The lower jaw of a robotic fish hangs on two flat side pieces, and the left one also takes the drive. Taking the jaw's pivot as datum, with the mouth open: the pivot screw is M2.5; a 6.35 mm thick snout is fixed by M4 screws at 39.5, 52.5 and 65.5 mm ahead and 37.5, 41.5 and 45.5 mm down; and an M2 screw 20.5 mm straight below the pivot holds the post for a pushrod. The rod acts 13.3 mm out from the outer face with up to 55 N. The jaw swings 30 degrees. A servo case with its tabs stands 12.5 mm behind the pivot, from 11.5 mm below it upward, and the piece must pass it through the whole swing. A single one is required, for indoor use.

The job is a flat lever with five holes, so I cut it by laser from 3 mm acetal sheet and drill the small holes afterwards. Acetal also slides on the head plate if the two touch.

The rod's offset bends the sheet, whose middle lies 1.5 mm inside the outer face: 55 N × 14.8 mm = 814 N mm. At the post the cheek is about 52 mm high, but the post is only 7 mm across and loads mainly the sheet round it. So I count a strip of 20 mm, or 18 mm less the post's hole, and the stress is 814 / (18 × 3² / 6), about 30 MPa. Acetal yields at about 65 MPa, so it carries that with a factor of two.

Behind and above the pivot the edge is rounded at 9.5 mm and stays within 12 mm of the pivot, which lets it turn past the servo. From there the outline widens over the post and runs forward along the snout, past the last M4 screw, so that the snout is held over about 50 mm of its length.

The part in CadQuery (millimetres):

```python
"""Left cheek, in the robot's side view: X points ahead and Y up, the jaw's pivot is at (121, 62.5), and the outer face is at z = 0."""

import cadquery as cq

CLEAR = {2: 2.2, 2.5: 2.7, 3: 3.2, 4: 4.3}
JAW_PIVOT, JAW_PIN = (121, 62.5), (121, 42)  # the link's pin is on the left cheek
CHEEK_T = 3
LOWER_SCREWS = [(160.5 + 13 * k, 25 - 4 * k) for k in range(3)]
CHEEK = [(109.5, 74, 9.5), (112.5, 57, 30), (112, 42, 7), (102, 38, 6), (98.5, 25.5, 4), (137, 19.5, 200), (198.5, 7.5, 1), (202, 19, 1), (154.5, 36, 8), (127, 74.3, 11)]


def outline(corners):
    """A sketch from corners (x, y, radius)."""
    points = [corner[:2] for corner in corners]
    sketch = cq.Sketch().polygon(points + points[:1])
    for x, y, radius in corners:
        sketch.reset().vertices(cq.selectors.NearestToPointSelector((x, y, 0))).fillet(radius)
    return sketch.reset()


cheek = (
    cq.Workplane("XY")
    .placeSketch(outline(CHEEK))
    .extrude(CHEEK_T)
    .faces(">Z")
    .workplane(origin=(0, 0, 0))
    .pushPoints(LOWER_SCREWS)
    .hole(CLEAR[4])
    .pushPoints([JAW_PIVOT])
    .hole(CLEAR[2.5])
    .pushPoints([JAW_PIN])
    .hole(CLEAR[2])
)

result = cheek
```
